Our robot's two tracks are chains of one repeated link, 132 per robot and 132,000 a year. Pitch under pull is 7.8 mm. Hinge pins are 1.2 mm steel, pressed into one link and free in the next. A 1.3 mm knurl, 4 mm long under the head, holds them.

Sideways positions are from the wheels' mid-plane, outboard positive. Wheels are 14 mm wide and 21 mm in diameter, and the track must not slip off them. Going round them, each hinge bends 36 degrees. Two sprocket plates, 1.5 mm thick, drive the track both ways: one from 14.5 to 16, the other from −14 to −12.5. They have 21 teeth. On the inner plate these reach 1.6 mm beyond the line between two pins, on the outer plate 2.4 mm.

A skirt stands at 21.5, and the deck passes 4.8 mm above the pins. The wheels' axles have heads 10.5 mm across, which reach out to 8. Pull reaches 17 N. The ground is gravel, grass and floors, sometimes damp.

At this number a mould with side cores is justified. I choose acetal: tough, good on steel pins, and it doesn't swell in the damp and stiffen the hinges.

The teeth push on round knuckles of 1.7 mm radius about each pin. For the inner plate there is a window 4.6 mm wide; its cross-bar stands 2.1 mm above the pin line, clear of the tips. The outer plate runs beside the shoe, which stops 3.1 mm short of the link's edge.

Four lugs hook into the next link. Their bores are 1.45 mm, so the pin turns freely, and sit 0.125 mm back, so the pitch is 7.8 mm once the play is pulled out.

Two horns, 5 mm high and 16.3 mm apart at the root, straddle the wheel. For grip, one cross rib rises 3.3 mm above the pins, leaving 1.5 mm to the deck. Thin webs tie it to the lugs.

The mould parts through the pins' axes, and slides core the bores.

The model, in build123d:

```python
"""Track link. Its outer edge lies on x = 0, 17 mm outboard of the wheels' mid-plane, and x runs inboard.
Its own pin is on the x axis, the next one at y = PITCH, and the tread faces +z."""

from build123d import *

UP = (Align.CENTER, Align.CENTER, Align.MIN)
TRACK_W = 44
PITCH = 7.8
KNUCKLE_R, LINK_GAP, SHOE_EDGE = 1.7, 0.2, 3.1
RIB_W, RIB_H, RIB_L, RIB_NOTCH = 2, 3.3, 41, 0.5
RIB_NOTCHES = [(9.2, 12), (19.6, 22.4), (29.2, 32)]
LUGS = [(4.8, 8.5), (13, 18.8), (23.7, 27.6), (34.2, 39)]
WEB, WEB_H, WEB_FLARE, INNER_WEB = 0.8, 1.5, 1, 1.8
LOW_WEB_H, TAB_WEB_U = 0.8, 42.2
RIB_MARK_U, RIB_MARK = 18.6, (1.3, 0.15)
TOOTH_WINDOW = (28.6, 33.2)
BRIDGE_Y, BRIDGE_Z = 5, 2.1  # the bar across the window stands above the teeth, which drive on the knuckles
HORNS, HORN_H, HORN_BASE, HORN_TIP, HORN_TIP_R = (7.6, 25.6), 5, (1.7, 3), (1.1, 1.8), 0.8  # their tips pass outside the axles' heads
PIN_D = 1.2
PIN_BORE, PIN_LEAD_IN = 1.45, 0.2  # the pin is snug in its own link, and turns in the lugs of the one before
BORE_Y = PITCH - (PIN_BORE - PIN_D) / 2  # set back by the pin's play, so that the track has its pitch when it pulls
HINGE_ROOM = KNUCKLE_R + LINK_GAP

toe = PITCH - HINGE_ROOM
with BuildPart() as link:
    with BuildSketch(Plane.YZ):
        Circle(KNUCKLE_R)
    extrude(amount=RIB_L)
    with BuildSketch(Plane.XZ) as rib:
        Rectangle(RIB_L, RIB_H, align=(Align.MIN, Align.MIN))
        fillet(rib.vertices().group_by(Axis.Y)[-1], 2.5)
        for a, b in RIB_NOTCHES:
            with Locations(((a + b) / 2, RIB_H)):
                Rectangle(b - a, 2 * RIB_NOTCH, mode=Mode.SUBTRACT)
    extrude(amount=RIB_W / 2, both=True)
    with BuildSketch():  # shoe
        Polygon((SHOE_EDGE, 0), (RIB_L, 0), (RIB_L, HINGE_ROOM), (TRACK_W, HINGE_ROOM), (TRACK_W, toe), (SHOE_EDGE, toe), align=None)
        for a, b in LUGS:
            with Locations((a, toe)):
                Rectangle(b - a, HINGE_ROOM, align=(Align.MIN, Align.MIN))
        with Locations((TOOTH_WINDOW[0], 0)):
            Rectangle(TOOTH_WINDOW[1] - TOOTH_WINDOW[0], PITCH, align=(Align.MIN, Align.MIN), mode=Mode.SUBTRACT)
    extrude(amount=-KNUCKLE_R)
    with BuildSketch():  # low webs along the toe and across the inner tab
        for a, b in ((LUGS[0][1], LUGS[1][0]), (LUGS[1][1], LUGS[2][0]), (LUGS[3][1], TRACK_W)):
            with Locations((a, toe)):
                Rectangle(b - a, WEB, align=(Align.MIN, Align.MAX))
        with Locations((TAB_WEB_U, toe)):
            Rectangle(WEB, toe - HINGE_ROOM, align=(Align.CENTER, Align.MAX))
    extrude(amount=LOW_WEB_H)
    with BuildSketch():  # raised webs that run from the rib into each lug
        for (a, b), inner in zip(LUGS, (WEB, WEB, WEB, INNER_WEB)):
            Polygon((a - WEB_FLARE, 0), (b + WEB_FLARE, 0), (b, toe), (b, PITCH), (a, PITCH), (a, toe), align=None)
            Polygon((a - WEB_FLARE + WEB, 0), (b + WEB_FLARE - inner, 0), (b - inner, toe), (a + WEB, toe), align=None, mode=Mode.SUBTRACT)
    extrude(amount=WEB_H)
    with BuildSketch(Plane.XZ.offset(-BRIDGE_Y)), Locations((sum(TOOTH_WINDOW) / 2, 0)):
        Rectangle(TOOTH_WINDOW[1] - TOOTH_WINDOW[0] + 2 * WEB, BRIDGE_Z + WEB, align=(Align.CENTER, Align.MIN))
        Rectangle(TOOTH_WINDOW[1] - TOOTH_WINDOW[0], BRIDGE_Z, align=(Align.CENTER, Align.MIN), mode=Mode.SUBTRACT)
    extrude(amount=WEB / 2, both=True)
    for a, b in LUGS:
        with BuildSketch(Plane.YZ.offset(a)):
            with Locations((PITCH, 0)):
                Circle(KNUCKLE_R)
        extrude(amount=b - a)
        with Locations(((a + b) / 2, 0, 0)):
            Box(b - a + 2 * LINK_GAP, 2 * HINGE_ROOM, 2 * HINGE_ROOM, mode=Mode.SUBTRACT)  # room for the lug of the link before
    for u in HORNS:
        with BuildSketch(Plane((u, PITCH / 2, -KNUCKLE_R))):
            Rectangle(*HORN_BASE)
        with BuildSketch(Plane((u, PITCH / 2, -KNUCKLE_R - HORN_H))):
            Rectangle(*HORN_TIP)
        loft()
    fillet(link.edges().filter_by(Axis.X).group_by(Axis.Z)[0], HORN_TIP_R)
    with Locations((RIB_MARK_U, 0, RIB_H)):
        Hole(RIB_MARK[0] / 2, RIB_MARK[1])
    with BuildSketch(Plane.YZ):
        Circle(PIN_D / 2)
        with Locations((BORE_Y, 0)):
            Circle(PIN_BORE / 2)
    extrude(amount=TRACK_W, mode=Mode.SUBTRACT)
    with Locations(Plane.YZ):
        Cone(PIN_D / 2 + PIN_LEAD_IN, PIN_D / 2, PIN_LEAD_IN, align=UP, mode=Mode.SUBTRACT)

result = link.part
```
